Two posts, one at each end, hold the top deck of a small outdoor robot above its base plate. Design the post; ten are needed a year.

- Height from base plate to deck: 86.24 mm.
- Both plates have two 3.4 mm holes for M3 screws, 8 mm apart across the robot and 8.5 mm in from the base plate's end. The screws enter from below the base and from above the deck; nobody can hold a nut inside once the deck is on.
- Two servo cases stand on the base, 19 mm apart about the centre line, starting 5.5 mm in from the plate's end.
- The deck with all it carries weighs about 6 N, and the robot climbs 15° slopes.
- Dry weather.

A folded strip does this job with two bends: a vertical web flush with the plate's end, and a 14 mm foot turned inward at top and bottom. The lower foot has to slip between the servo cases, which leave 19 mm, so the strip is 18 mm wide.

Since no nut can be held inside, each foot has two 4.2 mm holes for self-clinching M3 nuts. They sit 5 mm from the strip's sides and 5.5 mm from the foot's end, enough metal to clinch into.

The material is 1.52 mm 5052-H32, which folds at an inside radius of one thickness. The weak direction is fore and aft. On a 15° slope the deck pushes with 6 N × sin 15° = 1.6 N, and the two strips, clamped at both ends, give by about 0.1 mm.

The part in OpenSCAD (millimetres):

```openscad
// Upright. Strip with a foot at each end, between base plate and deck; x points inward from its face.

$fn = 96;

PLATE = 1.52;
THIN = 1.21;
PAN_HEAD_H = 1.6;  // ISO 7045, M2: high
CLINCH_HOLE = 4.2;
HORN_TOP = 43.3;
HORN_PILOT = 0.6;
IDLER_T = 3;
FORK_LIFT = HORN_PILOT + 0.1;  // clearance in the robot's leg joints, whose sizes set BASE_TOP
IDLER_FACE = -PLATE - PAN_HEAD_H - FORK_LIFT - IDLER_T;
JOGGLE = 10;
FORK_TOP = HORN_TOP + THIN;
FORK_BOTTOM = IDLER_FACE - THIN;
WEB_TOP = FORK_TOP - JOGGLE;
WEB_MID = (WEB_TOP + FORK_BOTTOM) / 2;
FLANGE_R = 1.5;
HIP_Z = 114;
BASE_TOP = HIP_Z - WEB_MID;
DECK_Z = 187;
UPRIGHT_W = 18;
UPRIGHT_FOOT = 14;
UPRIGHT_HOLE_IN = 8.5;  // a clinch nut stays 5 from the edge
UPRIGHT_PAIR = 8;
UPRIGHT_H = DECK_Z - BASE_TOP;
UPRIGHT_HOLES = [-UPRIGHT_PAIR / 2, UPRIGHT_PAIR / 2];
eps = 0.01;

module rounded(size, r) {
    offset(r = r) offset(delta = -r) square(size);
}

// The section of the bent strip, with feet that run on past their ends.
module bent(h, t) {
    difference() {
        rounded([2 * UPRIGHT_FOOT, h], 2 * t);
        translate([t, t]) rounded([2 * UPRIGHT_FOOT, h - 2 * t], t);
    }
}

// The outline of the feet from above: round outer corners and the clinch holes.
module plan() {
    difference() {
        translate([-2 * FLANGE_R, -UPRIGHT_W / 2])
            rounded([UPRIGHT_FOOT + 2 * FLANGE_R, UPRIGHT_W], FLANGE_R);
        for (y = UPRIGHT_HOLES)
            translate([UPRIGHT_HOLE_IN, y]) circle(d = CLINCH_HOLE);
    }
}

module upright() {
    intersection() {
        rotate([90, 0, 0])
            linear_extrude(UPRIGHT_W + 2 * eps, center = true)
                bent(UPRIGHT_H, PLATE);
        translate([0, 0, -eps])
            linear_extrude(UPRIGHT_H + 2 * eps)
                plan();
    }
}

upright();
```
